- Upper track of a hinge that turns a gripper's wing about a carton's crease.
- Datum: the crease is the upright axis; z = 0 is the top of the frame's rail; the board fills x > 0.
- Rail: 20 mm slotted profile along y, centred at x = -18, from y = 16 on. Its top slot takes M5 nuts, except at the holes at y = 26 and 47.
- Two rollers, 13 mm across with 15 mm flanges, run 38 mm from the axis, 50° apart. Together they sweep from 110° to 250° from x. The flanges' undersides run at z = 6.05, the rollers' lower ends at z = 2.05.
- The wing passes 1.5 mm below z = 0.
- A cover is held by two M3 screws at x = -15, y = ±18.
- Load: one cylinder's 121 N, any direction.
- 300 a year.

No pin can stand in the crease, so the rollers need an arc-shaped track round it. The worst push on one roller is 121 / sin 50° = 158 N. On barely 4 mm of width that makes a contact pressure of roughly 380 MPa, so I choose 7075-T6 and hard anodise it.

The plate is 6 mm thick, which puts its top just under the flanges; they carry the wing's weight. The outline is cut by laser. The track is then milled 13.15 mm wide and 4.5 mm deep. A hard coat of 0.05 mm grows by half its thickness on each wall, which leaves the model's 13.1 mm, for 0.1 mm of play. It also thickens the plate by 0.05 mm, which would close the gap under the flanges, so the top is skimmed to 5.95 mm before the track is milled, and the coat brings it back to 6 mm. A 1.5 mm floor stays and keeps fingers out from below. The track runs from 109° to 251°, one degree past the rollers' sweep at each end.

Outside the track 6 mm of wall remain, which gives a half disc of 50.5 mm radius. It stops 2 mm short of the board. An arm 20 mm wide follows the rail, with M5 clearance holes at y = 60 and 84, past the rail's own holes. Two M3 threads hold the cover.

The model, in build123d:

```python
"""Hinge lug."""

from collections import namedtuple
from build123d import *

SLIM = 20
FLAT_CUP_H = 8
STAND_OFF = FLAT_CUP_H + SLIM / 2  # from the board's face to the middle of the rail
TRACK_R, TRACK_WALL, TRACK_PLAY, TRACK_ROLLERS, WING_SWING, PANEL_GAP = 38, 6, 0.1, (200, 250), 90, 2
TRACK_ROLLER_D = 13
HINGE_LUG_T = 6
HINGE_LUG_R = TRACK_R + TRACK_ROLLER_D / 2 + TRACK_WALL
TRACK_DEPTH = 4.5
GUARD_SCREWS = ((-15, 18), (-15, -18))
LUG_SCREWS = (60, 84)
PITCH = {2: 0.4, 3: 0.5, 4: 0.7, 5: 0.8, 6: 1, 8: 1.25}
CLEAR = {2: 2.4, 3: 3.4, 4: 4.5, 5: 5.5, 6: 6.6, 8: 9}
UP = (0, 0, 1)
DOWN = (0, 0, -1)
Hole = namedtuple("Hole", "at along d depth kind blind sink bore fine", defaults=("drill", False, 0, None, None))  # kind: drill, ream or tap; bore: a counterbore's diameter and depth; fine: a fine pitch


def facing(at, z_dir, x_dir=None):
    return Location(Plane(at, x_dir=x_dir, z_dir=z_dir))


def chamfered(profile):
    """The corners of a profile; one with a third number is cut off by that much."""
    points = []
    for before, corner, after in zip(profile[-1:] + profile, profile, profile[1:] + profile[:1]):
        if len(corner) == 2:
            points.append(corner)
            continue
        for other in (before, after):
            point = Vector(corner[:2]) + (Vector(other[:2]) - Vector(corner[:2])).normalized() * corner[2]
            points.append((point.X, point.Y))
    return points


def half_section(profile, place=Location()):
    """A sketch of (radius, height) corners beside the z axis of a place."""
    with BuildSketch(Plane(place * Location(Plane.XZ))) as section:
        with BuildLine():
            Polyline(chamfered(profile), close=True)
        make_face()
    return section.sketch


def turn(profile, place=Location(), mode=Mode.ADD):
    """Revolves a profile in the part that is being built."""
    return revolve(half_section(profile, place), Axis(place), mode=mode)


def pilot_of(hole):
    """Diameter and depth of the drill that goes before a tap or reamer."""
    if hole.kind == "tap":
        pitch = hole.fine or PITCH[hole.d]
        return round(hole.d - pitch + 0.01, 1), hole.depth + 2 * pitch
    return (hole.d - 0.2, hole.depth + 0.6) if hole.kind == "ream" else (hole.d, hole.depth)


def drill(holes):
    """Cuts holes in the part that is being built."""
    cutters = []
    for hole in holes:
        r, (pilot_d, pilot_depth) = hole.d / 2, pilot_of(hole)
        mouth = [(r, 0)]
        if hole.sink:
            mouth = [(hole.sink / 2, 0), (r, hole.sink / 2 - r)]
        if hole.bore:
            mouth = [(hole.bore[0] / 2, 0), (hole.bore[0] / 2, hole.bore[1]), (r, hole.bore[1])]
        end = [(0, hole.depth)]
        if hole.blind and hole.kind != "drill":
            end = [(pilot_d / 2, hole.depth), (pilot_d / 2, pilot_depth), (0, pilot_depth + 0.18 * pilot_d)]
        cutters.append(turn([(0, 0), *mouth, (r, hole.depth), *end], facing(hole.at, hole.along), Mode.PRIVATE))
    if cutters:
        add(cutters, mode=Mode.SUBTRACT)


def circles(d, *centres):
    """Cuts round holes in the sketch that is being drawn."""
    with Locations(*centres):
        Circle(d / 2, mode=Mode.SUBTRACT)


TRACK_ENDS = (TRACK_ROLLERS[0] - WING_SWING - 1, TRACK_ROLLERS[1] + 1)  # a degree beyond the rollers' way
LUG_HOLES = [Hole((*at, HINGE_LUG_T), DOWN, 3, HINGE_LUG_T, "tap") for at in GUARD_SCREWS]


def track(width=TRACK_ROLLER_D + TRACK_PLAY):
    first, last = TRACK_ENDS
    with BuildSketch() as slot:
        with BuildLine(mode=Mode.PRIVATE):
            way = CenterArc((0, 0), TRACK_R, first, last - first)
        SlotArc(way.edge(), width)
    return slot.sketch


def track_disc():
    """Half a disc, whose round corners push a finger out of the wing's way."""
    with BuildSketch() as outline:
        Circle(HINGE_LUG_R)
        split(bisect_by=Plane.YZ.offset(-PANEL_GAP), keep=Keep.BOTTOM)
        fillet(outline.vertices(), 10)
    return outline.sketch


def lug_outline():
    with BuildSketch() as outline:
        add(track_disc())
        with Locations((-STAND_OFF, 0)):
            RectangleRounded(SLIM, LUG_SCREWS[1] + SLIM / 2, 5, align=(Align.CENTER, Align.MIN))
        circles(CLEAR[5], *((-STAND_OFF, y) for y in LUG_SCREWS))
    return outline.sketch


with BuildPart() as piece:
    extrude(lug_outline(), HINGE_LUG_T, dir=UP)
    extrude(Pos(0, 0, HINGE_LUG_T) * track(), TRACK_DEPTH, dir=DOWN, mode=Mode.SUBTRACT)
    drill(LUG_HOLES)

result = piece.part
```
